- Cylinder, jaw support and mount of a sheet clamp; 800 yearly.
- Datum: centre of the rear face, Z along the cylinder, Y along the pins.
- Bracket: diameter 55, Z 24 to 46. Rear: M6 at (−21.5, ±18.5) and (21.5, 18.5), 4 mm dowel at (21.5, −18.5).
- G1/8 ports in front: X 19, Z 11 and 57.
- Piston 39.85 mm, underside at Z 9.5 to 50, height 10; rod 12 mm with lip seal.
- End plug 41.9 mm, Z 3.6 to 7.8, with O-ring and a spiral ring for a DIN 472 groove.
- Two jaws, each 14.8 mm thick, on a 10 mm pin at Z 143.5. Pads land at X ±28.5, Z 116.
- Cross pin at Z 87.5 to 128, in two sliders 11.92 wide and 15 long.
- Side covers: M6 at X ±18.5, Z 138, and X −18.5, Z 112, mirrored behind.
- Loads: 7 bar; sideways 1,860 N per slider, 2,750 N per pivot hole. Oil mist.

Cylinder and fork are one piece of 6061-T6, so bore, guides and pivot need no joint between them. It is sawn from bar, turned, milled, and hard anodised against slider wear.

The section is 57 x 51 mm. The 57 puts the sides where the pads land. The 51 leaves 5.5 mm beside the 40 mm bore and 3.35 mm beside the plug's O-ring groove, where 7 bar gives 0.7 × 22.15 / 3.35 = 4.6 MPa.

A 30 mm fork gap leaves walls 10.5 mm thick. Each has a guide slot 12 mm wide and 57.5 mm long, which gives the sliders 1 mm spare at both ends. Only 2 mm of metal remains between slot and pivot hole.

The rod's hole is 12.2 mm, so the sliders take the side load. The lower air orifice opens in a 41 mm relief, clear of the piston seal as that goes in. The plug's O-ring sits in a groove in the body.

The part in CadQuery (millimetres):

```python
"""Body."""

from math import radians, tan
import cadquery as cq

BODY_W, BODY_D, BODY_H = 57, 51, 160
BODY_EDGE_R = 0.5
FOOT_H = 24
NECK_D, NECK_TOP, NECK_FILLET = 55, 46, 1  # seat of a split mounting bracket
FORK_GAP, FORK_FLOOR, FORK_FILLET = 30, 69.5, 3.5
NOSE_START, NOSE_ANGLE, NOSE_R = 143, 30, 10
PIVOT_Z = 143.5
PLATE_SCREW_X, PLATE_SCREW_Z, PLATE_SCREW_PITCH = 18.5, 138, 26
PORT_X = 19
PORT_ZS = (11, 57)  # the lower port opens the jaws, the upper one closes them
PORT_D = 9.728
PORT_DRILL = 8.8
PORT_THREAD, PORT_DEPTH = 8.8, 10.2  # the 7.4 of full thread that ISO 16030 asks, and the tap's lead
PASSAGE_D, PASSAGE_X, PASSAGE_ZS, PASSAGE_DEPTH = 1.5, 16.5, (9.1, 59), 16  # orifices that hold the piston to 250 mm/s
MOUNT_X, MOUNT_Y, MOUNT_THREAD, MOUNT_DEPTH = 21.5, 18.5, 12, 15  # three M6 holes in the rear face
DOWEL_D, DOWEL_DEPTH = 4, 4  # clocks a rear bracket
LEAD_IN = 0.5
EDGE_BREAK = 0.3
M6 = 6
M6_DRILL = 5
BORE, STROKE = 40, 31  # from parallel arms to full opening
LOCK_TRAVEL = 8  # of the piston beyond parallel arms, to the plug
OVERTRAVEL = 1.5  # of the piston beyond full opening, while the pads give
BORE_RELIEF_D, BORE_RELIEF_TOP = 41, 10.2  # the lower orifice opens here, clear of the piston seal as that goes in
BORE_LEAD_L = 1.5  # leads the piston seal in
PLUG_SEAT_D, PLUG_SEAT_TOP = 42, 8
RING_Z = 1.9
RING_GROOVE_D = 44.5
RING_GROOVE_W = 1.85
PLUG_SEAL_Z = 5.8
PLUG_GROOVE_D = 44.3
PLUG_GROOVE_W = 2.1
PLUG_TOP = 9.5
PISTON_H = 10
ROD_BORE = 12.2  # clears the rod: the sliders take all side load
ROD_SEAL_OD = 16.5
ROD_GROOVE_W = 3.6
WIPER_BORE, WIPER_H = 14, 1.5  # the rod seal's outer lip ends level with the fork's floor
FULL_STROKE = LOCK_TRAVEL + STROKE + OVERTRAVEL
BORE_TOP = PLUG_TOP + PISTON_H + FULL_STROKE
ROD_GROOVE_Z = FORK_FLOOR - WIPER_H - ROD_GROOVE_W
CAM_CLOSED = 48  # from the pivot to the drive pin when the arms are parallel
PIVOT_SEAT = 10.06  # in the fork walls, with room for the anodising
SLIDER_D = 15
GUIDE_W, GUIDE_R, GUIDE_OVERRUN = 12, 3.5, 1  # the sliders' flats stay clear of the slot's round corners
DRIVE_Z = PIVOT_Z - CAM_CLOSED
GUIDE_L = FULL_STROKE + SLIDER_D + 2 * GUIDE_OVERRUN
PLATE_SCREWS = [(-PLATE_SCREW_X, PLATE_SCREW_Z), (-PLATE_SCREW_X, PLATE_SCREW_Z - PLATE_SCREW_PITCH), (PLATE_SCREW_X, PLATE_SCREW_Z)]
MOUNT_HOLES = [(-MOUNT_X, -MOUNT_Y), (-MOUNT_X, MOUNT_Y), (MOUNT_X, MOUNT_Y)]
DOWEL_HOLE = (MOUNT_X, -MOUNT_Y)


def body_side():
    """The body seen along its pins."""
    half, lean = BODY_W / 2, (BODY_H - NOSE_START) * tan(radians(NOSE_ANGLE))
    return (
        cq.Workplane("XZ")
        .polyline([(-half, 0), (half, 0), (half, NOSE_START), (half - lean, BODY_H), (lean - half, BODY_H), (-half, NOSE_START)])
        .close()
        .extrude(BODY_D, both=True)
        .edges("|Y and >Z")
        .fillet(NOSE_R)
    )


def fork_gap():
    """The room between the fork walls, with a lead-in for the jaws."""
    half, mouth = FORK_GAP / 2, BODY_H - LEAD_IN
    return (
        cq.Workplane("YZ")
        .polyline([(-half, FORK_FLOOR), (half, FORK_FLOOR), (half, mouth), (half + 2 * LEAD_IN, mouth + 2 * LEAD_IN),
                   (-half - 2 * LEAD_IN, mouth + 2 * LEAD_IN), (-half, mouth)])
        .close()
        .extrude(BODY_W, both=True)
        .edges("|X and <Z")
        .fillet(FORK_FILLET)
    )


def guide_slot():
    return (
        cq.Workplane("XZ", origin=(0, 0, DRIVE_Z - LOCK_TRAVEL + FULL_STROKE / 2))
        .rect(GUIDE_W, GUIDE_L)
        .extrude(BODY_D, both=True)
        .edges("|Y")
        .fillet(GUIDE_R)
    )


def cylinder_bore():
    """Plug seat, relief, bore and the rod's hole, without their grooves."""
    seat, relief, bore, rod = PLUG_SEAT_D / 2, BORE_RELIEF_D / 2, BORE / 2, ROD_BORE / 2
    return [(seat + LEAD_IN, 0), (seat, LEAD_IN), (seat, PLUG_SEAT_TOP), (relief, PLUG_SEAT_TOP), (relief, BORE_RELIEF_TOP),
            (bore, BORE_RELIEF_TOP + BORE_LEAD_L), (bore, BORE_TOP), (rod + LEAD_IN, BORE_TOP), (rod, BORE_TOP + LEAD_IN), (rod, FORK_FLOOR)]


BODY_GROOVES = [(RING_GROOVE_D, RING_Z, RING_GROOVE_W), (PLUG_GROOVE_D, PLUG_SEAL_Z - PLUG_GROOVE_W / 2, PLUG_GROOVE_W),
                (ROD_SEAL_OD, ROD_GROOVE_Z, ROD_GROOVE_W), (WIPER_BORE, FORK_FLOOR - WIPER_H, WIPER_H)]

front = cq.Workplane("XZ", origin=(0, -BODY_D / 2, 0))
rear = cq.Workplane(cq.Plane(origin=(0, 0, 0), xDir=(1, 0, 0), normal=(0, 0, -1)))  # its y runs along -Y

neck = (
    cq.Workplane("XY", origin=(0, 0, FOOT_H))
    .circle(NECK_D / 2 + BODY_W)
    .circle(NECK_D / 2)
    .extrude(NECK_TOP - FOOT_H)
    .edges("%CIRCLE")
    .edges(cq.selectors.RadiusNthSelector(0))
    .fillet(NECK_FILLET)
)
body = (
    cq.Workplane("XY")
    .box(BODY_W, BODY_D, BODY_H, centered=(True, True, False))
    .edges("|Z")
    .fillet(BODY_EDGE_R)
    .intersect(body_side())
    .cut(neck)
    .cut(fork_gap())
)

# Cylinder
body = body.cut(
    cq.Workplane("XZ")
    .polyline([(0, 0), *cylinder_bore(), (0, FORK_FLOOR)])
    .close()
    .revolve(360, (0, 0, 0), (0, 1, 0))
)
for diameter, z, width in BODY_GROOVES:
    body = body.cut(cq.Workplane("XY", origin=(0, 0, z)).circle(diameter / 2).extrude(width))

# Fork walls
body = body.cut(guide_slot())
mouths = [edge for face in body.faces("<Y or >Y").vals() for wire in face.innerWires() for edge in wire.Edges()]
body = body.newObject(mouths).chamfer(EDGE_BREAK)
for way in (-1, 1):
    wall = cq.Workplane(cq.Plane(origin=(0, way * BODY_D / 2, 0), xDir=(-way, 0, 0), normal=(0, way, 0)))
    body = (
        body.copyWorkplane(wall)
        .pushPoints([(0, PIVOT_Z)])
        .cskHole(PIVOT_SEAT, PIVOT_SEAT + 2 * LEAD_IN, 90, BODY_D / 2)
        .pushPoints([(-way * x, z) for x, z in PLATE_SCREWS])
        .cskHole(M6, M6 + 2 * EDGE_BREAK, 90, BODY_D / 2)
    )

# Air ports
ports = [(PORT_X, z) for z in PORT_ZS]
body = (
    body.copyWorkplane(front)
    .pushPoints(ports)
    .cskHole(PORT_D, PORT_D + 2 * EDGE_BREAK, 90, PORT_THREAD)
    .pushPoints(ports)
    .hole(PORT_DRILL, PORT_DEPTH)
    .pushPoints([(PASSAGE_X, z) for z in PASSAGE_ZS])
    .hole(PASSAGE_D, PASSAGE_DEPTH)
)

# Rear mounting face
mounts = [(x, -y) for x, y in MOUNT_HOLES]
body = (
    body.copyWorkplane(rear)
    .pushPoints(mounts)
    .cskHole(M6, M6 + 2 * LEAD_IN, 90, MOUNT_THREAD)
    .pushPoints(mounts)
    .hole(M6_DRILL, MOUNT_DEPTH)
    .pushPoints([(DOWEL_HOLE[0], -DOWEL_HOLE[1])])
    .cskHole(DOWEL_D, DOWEL_D + 2 * LEAD_IN, 90, DOWEL_DEPTH)
)

result = body
```
